A pool's sloping brace is a ramp that a child could climb. We want a blade standing on edge along its upper part. This job is one half of that blade, split down its middle plane.

Datum: the post's outer face, and the lawn. The brace's top meets the post at 720 mm and falls at 41°. Its web is 1.5 mm thick, with slots 6.5 mm wide and 39.5 mm long starting 129.5, 319.5 and 509.5 mm down the slope, and a 4 mm hole at 420 mm. The post has a groove 4 mm deep, 27 mm wide at its floor. The rim's underside is at 1,252 mm.

The other half brings 4.8 mm screws at (40, 760), (40, 1,080), (245, 780) and (335, 520), out and up, which reach 10 mm into this half. The blade must come off easily for service. Full sun. 24,000 a year.

A solid blade would sink and warp in moulding, so each half is a hollow shell in UV-stabilised PP, 12.5 mm deep with a 3 mm skin and five thin ribs. Closed, the blade is 25 mm thick and enters the post's groove with 1 mm to spare each side.

It covers 580 mm of the brace and rises to 1,220 mm, 32 mm below the rim. The outer edge is one arc, with no step in it.

Three hooks drop through the brace's slots and slide 14 mm up the slope under the web. They are 3 mm thick, so a pair fills 6 of the 6.5 mm. Half a hole at 420 mm lets one screw from beneath stop the blade sliding back. Undo it and the blade comes off.

Four 10 mm bosses with 3.8 mm pilots take the joining screws. The pilots are 10.6 mm deep, which leaves 1.9 mm of unbroken face. The sides have 3° of draft.

The model, in FreeCAD:

```python
"""Front fin."""

import math
import FreeCAD as App
import Part
from FreeCAD import Vector

PILOT = 3.8
TAP_CLEAR = 5.5
POST_T = 1.5
GROOVE_D = 4
BRACE_ANGLE = 41
BRACE_TOP = 720
SIN, COS, TAN = (f(math.radians(BRACE_ANGLE)) for f in (math.sin, math.cos, math.tan))
SKIN, DRAFT, EDGE_R = 3, 3, 4
BOSS_D = 10
FIN_T, FIN_BASE, FIN_BACK = 12.5, 580, 0.6 - GROOVE_D
FIN_CROWN, FIN_BELLY = (22, 1220), (262, 815)  # from the post's face, and height
FIN_RIBS, FIN_SCREWS = (600, 700, 820, 940, 1040), [(40, 760), (40, 1080), (245, 780), (335, 520)]
FIN_HOOKS, FIN_HOOK_L, FIN_HOOK_H, FIN_HOOK_REACH, FIN_LOCK = (130, 320, 510), 24, 12, 14, 420  # along the brace
FIN_SOLE = App.Placement(Vector(0, BRACE_TOP, 0), App.Rotation(Vector(0, 0, 1), -BRACE_ANGLE))


def fin_form(inset=0):
    """Half a fin, measured from the foot of the post's face."""
    crown, back = Vector(*FIN_CROWN), Vector(FIN_BACK, FIN_CROWN[1])
    heel = Vector(FIN_BACK, BRACE_TOP - FIN_BACK * TAN)
    toe = Vector(FIN_BASE * COS, BRACE_TOP - FIN_BASE * SIN)
    outline = Part.Wire([
        Part.LineSegment(crown, back).toShape(),
        Part.LineSegment(back, heel).toShape(),
        Part.LineSegment(heel, toe).toShape(),
        Part.Arc(toe, Vector(*FIN_BELLY), crown).toShape(),
    ])
    # Shrinking by the corner radius and growing again rounds the corners
    corner = 6
    core = Part.Face(outline).makeOffset2D(-corner)
    height = FIN_T - inset
    narrowing = height * math.tan(math.radians(DRAFT))
    bottom = core.makeOffset2D(corner - inset).OuterWire
    top = core.makeOffset2D(corner - inset - narrowing).OuterWire
    top.translate(Vector(0, 0, height))
    form = Part.makeLoft([bottom, top], True, True)
    if not inset:
        face = max(form.Faces, key=lambda f: f.CenterOfMass.z)
        form = form.makeFillet(EDGE_R, face.Edges)
    return form


def fin_outside():
    """With hooks that slide up under the brace's web"""
    under = POST_T + 0.4
    hooks = []
    for x in FIN_HOOKS:
        points = [
            (x, 2),
            (x, -under),
            (x - FIN_HOOK_REACH, -under),
            (x - FIN_HOOK_REACH, -FIN_HOOK_H),
            (x + FIN_HOOK_L, -FIN_HOOK_H),
            (x + FIN_HOOK_L, 2),
            (x, 2),
        ]
        outline = Part.makePolygon([FIN_SOLE.multVec(Vector(*p)) for p in points])
        hooks.append(Part.Face(outline).extrude(Vector(0, 0, SKIN)))
    return fin_form().multiFuse(hooks)


def fin_room():
    """The hollow, less its ribs and screw bosses, and a hole for the screw that locks the fin on its brace"""
    lock = Part.makeCylinder(
        TAP_CLEAR / 2, 4 * SKIN, FIN_SOLE.multVec(Vector(FIN_LOCK, -2 * SKIN, 0)), Vector(SIN, COS, 0)
    )
    room = fin_form(SKIN).fuse(lock)
    low = 1.4 / 2
    high = low + FIN_T * math.tan(math.radians(1))
    for z in FIN_RIBS:
        section = Part.makePolygon([
            Vector(-FIN_BASE, z - low, 2),
            Vector(-FIN_BASE, z + low, 2),
            Vector(-FIN_BASE, z + high, 2 + FIN_T),
            Vector(-FIN_BASE, z - high, 2 + FIN_T),
            Vector(-FIN_BASE, z - low, 2),
        ])
        room = room.cut(Part.Face(section).extrude(Vector(2 * FIN_BASE, 0, 0)))
    for screw in FIN_SCREWS:
        boss = Part.makeCone(BOSS_D / 2, BOSS_D / 2 + 0.3, FIN_T, Vector(*screw))
        hole = Part.makeCone(PILOT / 2, PILOT / 2 - 0.1, FIN_T - 1.9, Vector(*screw))
        room = room.cut(boss).fuse(hole)
    return room


result = fin_outside().cut(fin_room()).removeSplitter().mirror(Vector(0, 0, 0), Vector(1, 0, 0))
Part.show(result)
```
